A disc brake parks a swinging mast, and its caliper needs a carrier that turns with the mast. Datum: the slew axis, with x pointing to the brake.

The carrier fixes under the mast's 225 mm flange, on two of its M12 screws at x = 87.8 and y = ±36.4 mm. A 100 mm shaft passes through the middle. The brake's axis is at x = 180 mm. Its air cylinder, 90 mm square, must stand level with the flange's underside. The caliper hangs 15 mm below that on four spacer sleeves, 12 mm in diameter and 15 mm long, on a 70 mm square. It must float at least 1 mm along them. A 30 mm friction puck passes through the centre.

Braking pulls sideways with 1.5 kN, 55 mm below the flange's underside. Indoor use; 120 a year.

Flange and cylinder share one level, so a flat plate does the whole job with no folds or welds. It is plasma cut from S355, 12.7 mm thick, drilled in a jig and zinc plated.

Thickness sets the float: 15 mm sleeves through 12.7 mm of plate leave 2.3 mm, more than the 1 mm asked. The sleeve holes are 12.2 mm so that the caliper slides, and a 32 mm hole passes the puck.

The outline is 90 mm wide at the brake, like the cylinder, and widens to 109 mm round the two mast screws. It starts 70 mm from the axis, clear of the shaft.

The brake's pull acts 55 − 6.35 = 48.6 mm below the plate's middle and twists it with 1,500 × 48.6 = 73 N m, little more than 20 MPa where two sleeve holes narrow it. In its own plane the plate is much stiffer still.

CAD program (build123d, mm):

```python
"""Slew brake bracket."""

import math
from collections import namedtuple
from build123d import *

T13 = 12.7
CLEAR = {4: 4.5, 5: 5.5, 6: 6.6, 8: 9, 10: 11, 12: 13.5, 16: 17.5, 20: 22}  # ISO 273 clearance holes
Disc = namedtuple("Disc", "d bore pcd screw window window_pcd holes")
SLEW_DISC = Disc(400, 140.4, 168, 8, 50, 260, 30)
PAD_IN = 20
PAD_D = 30
CALIPER_SIDE = 90
CALIPER_BOLTS = 70
SLEEVE_HOLE = 12.2
MAST_PCD = 190


def sin(degrees):
    return math.sin(math.radians(degrees))


def cos(degrees):
    return math.cos(math.radians(degrees))


def circle_of(count, diameter, start=0):
    """Points evenly spaced on a pitch circle."""
    return [(diameter / 2 * cos(start + 360 * k / count), diameter / 2 * sin(start + 360 * k / count)) for k in range(count)]


def corners(width, height, x=0, y=0):
    """The four corners of a rectangle about (x, y)."""
    return [(x + a * width / 2, y + b * height / 2) for a in (-1, 1) for b in (-1, 1)]


def anticlockwise(points):
    area = sum(a[0] * b[1] - b[0] * a[1] for a, b in zip(points, points[1:] + points[:1]))
    return points if area > 0 else points[::-1]


def outline(*points):
    """A flat outline through corners (x, y), or (x, y, radius) where one is rounded."""
    with BuildSketch() as sketch:
        Polygon(*anticlockwise([p[:2] for p in points]), align=None)
        for x, y, radius in (p for p in points if len(p) > 2):
            fillet(sketch.vertices().sort_by_distance((x, y, 0))[0], radius)
    return sketch.sketch


MAST_BOLTS = circle_of(8, MAST_PCD, 22.5)


def pad_radius(disc):
    return disc.d / 2 - PAD_IN


def brake_bracket(disc, start):
    """The plate that carries a caliper below and its cylinder above, from x = start out to the rim."""
    pad = pad_radius(disc)
    with BuildSketch() as sketch:
        add(outline((start, -CALIPER_SIDE / 2), (pad + CALIPER_SIDE / 2, -CALIPER_SIDE / 2, 5), (pad + CALIPER_SIDE / 2, CALIPER_SIDE / 2, 5), (start, CALIPER_SIDE / 2)))
        with Locations((pad, 0)):
            Circle(PAD_D / 2 + 1, mode=Mode.SUBTRACT)
        with Locations(*corners(CALIPER_BOLTS, CALIPER_BOLTS, pad)):
            Circle(SLEEVE_HOLE / 2, mode=Mode.SUBTRACT)
    return sketch.sketch


x, y = MAST_BOLTS[0]
with BuildPart() as bracket:
    extrude(brake_bracket(SLEW_DISC, x), T13)
    extrude(outline((x - 18, -y - 18, 8), (x + 22, -y - 18, 8), (x + 32, -CALIPER_SIDE / 2), (x + 32, CALIPER_SIDE / 2), (x + 22, y + 18, 8), (x - 18, y + 18, 8)), T13)
    with Locations((x, y), (x, -y)):  # on two of the mast's screws
        Hole(CLEAR[12] / 2)

result = bracket.part
```
